- Carries a motor's power connector above the housing and encloses its leads, to IP65.
- Datum: connector axis and the housing's flat pad. The pad is 44.6 wide and ends 23 behind the axis; it is free for 40 in front.
- Pad: M3 threads on a 31.75 square about the axis; a 21 lead hole centred 4 behind the axis; an earth screw 21.5 in front and 7 aside, with a 9 washer, 6 high, to be enclosed.
- Connector: flange 41.3 square, holes on a 31.75 square, rear shell 31.5, contacts reaching 14 below its seat.
- Connector seat: at most 35 above the pad.
- Screws: four M3 x 35, through the connector's flange and this part into the pad, whose threads open into the housing; each has a captive O-ring under its head.
- Rubber gaskets, 1.5 thick, lie at both joints and must end up 1.2 thick whatever the screw torque.
- Oil mist outside. 5,000 a year.

A hollow box with four tall screw posts, 5,000 times a year, suits die casting in A380. The two joint faces are machined, with their stops and screw holes; the outside is painted.

The top is 42 square, just over the connector's flange. Three walls lean by 1.5 degrees of draft, making the foot 43.3 wide on the 44.6 pad. The front wall slopes by 25 degrees and meets the pad 32 ahead of the axis. Upright, it would stand on the earth screw.

Walls are 3 thick, which gives the gasket its land. The body is 24 high, which puts the connector's seat 26.4 above the pad and leaves some 12 under its contacts for the leads to bend.

At each post a 5 mm stop stands 1.2 proud of both faces. The screws clamp metal on metal through 3.4 holes, and the gaskets are squeezed by 20% every time.

CAD program (CadQuery, mm):

```python
"""Pedestal. z = 0 is the foot's machined face, 1.2 above the pad; z is the connector's axis, and the front is toward -x."""

import math
import cadquery as cq

STOCK = 0.8  # half of it is left on the stops' ends; the faces round them are machined 1.6 deep
DRAFT_OUT = 1.5
GASKET_GAP = 1.2
STOP_D = 5
CLEARANCE = {2: 2.2, 2.5: 2.7, 3: 3.4, 4: 4.5, 5: 5.5, 6: 6.6}
POWER_SHELL = (41.3, 31.75, 34.9, 31.5, 33)  # shell 22, 1 3/8-18 UNEF
PEDESTAL, PEDESTAL_H, PEDESTAL_SLOPE, PEDESTAL_WALL, PEDESTAL_POST = 42, 24, 25, 3, 7.4  # wall and posts


def lean(height, angle):
    return height * math.tan(math.radians(angle))


def at_corners(spacing, body):
    return cq.Workplane("XY").rarray(spacing, spacing, 2, 2).eachpoint(lambda loc: body.val().moved(loc))


def cone(diameter, start, end, angle):
    """A boss or a core pin: its diameter at start, shrinking toward end."""
    return (
        cq.Workplane("XZ")
        .polyline([(0, start), (diameter / 2, start), (diameter / 2 - lean(abs(end - start), angle), end), (0, end)])
        .close()
        .revolve(360, (0, 0, 0), (0, 1, 0))
    )


def pedestal_outline(z, inset=0.0):
    """At the height z over the foot: the front slopes, the other three sides have draft."""
    half = PEDESTAL / 2 + lean(PEDESTAL_H - z, DRAFT_OUT) - inset
    front = PEDESTAL / 2 + lean(PEDESTAL_H - z, PEDESTAL_SLOPE) - inset * 1.1
    return (
        cq.Sketch()
        .polygon([(half, -half), (half, half), (-front, half), (-front, -half), (half, -half)])
        .vertices()
        .fillet(1.5 if inset else 3)
        .reset()
        .moved(cq.Location((0, 0, z)))
    )


def pedestal_casting():
    foot, top, roof = -GASKET_GAP - STOCK / 2, PEDESTAL_H + GASKET_GAP + STOCK / 2, PEDESTAL_H - PEDESTAL_WALL
    outside = cq.Workplane("XY").placeSketch(pedestal_outline(foot), pedestal_outline(top)).loft()
    inside = (
        cq.Workplane("XY")
        .placeSketch(pedestal_outline(foot, PEDESTAL_WALL), pedestal_outline(roof, PEDESTAL_WALL + 0.4))
        .loft()
    )
    return (
        outside.cut(inside)
        .union(at_corners(POWER_SHELL[1] + 1.4, cone(PEDESTAL_POST + 1.2, roof + 1, foot, DRAFT_OUT)))
        .cut(cone(POWER_SHELL[4] + 0.5, roof, top, 4))
        .cut(at_corners(POWER_SHELL[1], cone(3.2, top, top - 9, 3.2)))
        .cut(at_corners(POWER_SHELL[1], cone(3.2, foot, foot + 9, 3.2)))
    )


pedestal = pedestal_casting().intersect(
    cq.Workplane("XY").box(3 * PEDESTAL, 3 * PEDESTAL, PEDESTAL_H, centered=(True, True, False))
)
for z in (-GASKET_GAP, PEDESTAL_H):  # the gaskets' stops
    pedestal = pedestal.union(
        cq.Workplane("XY", origin=(0, 0, z))
        .rarray(POWER_SHELL[1], POWER_SHELL[1], 2, 2)
        .circle(STOP_D / 2)
        .extrude(GASKET_GAP)
    )
pedestal = pedestal.cut(
    cq.Workplane("XY")
    .rarray(POWER_SHELL[1], POWER_SHELL[1], 2, 2)
    .circle(CLEARANCE[3] / 2)
    .extrude(2 * PEDESTAL_H, both=True)
)

result = pedestal
```
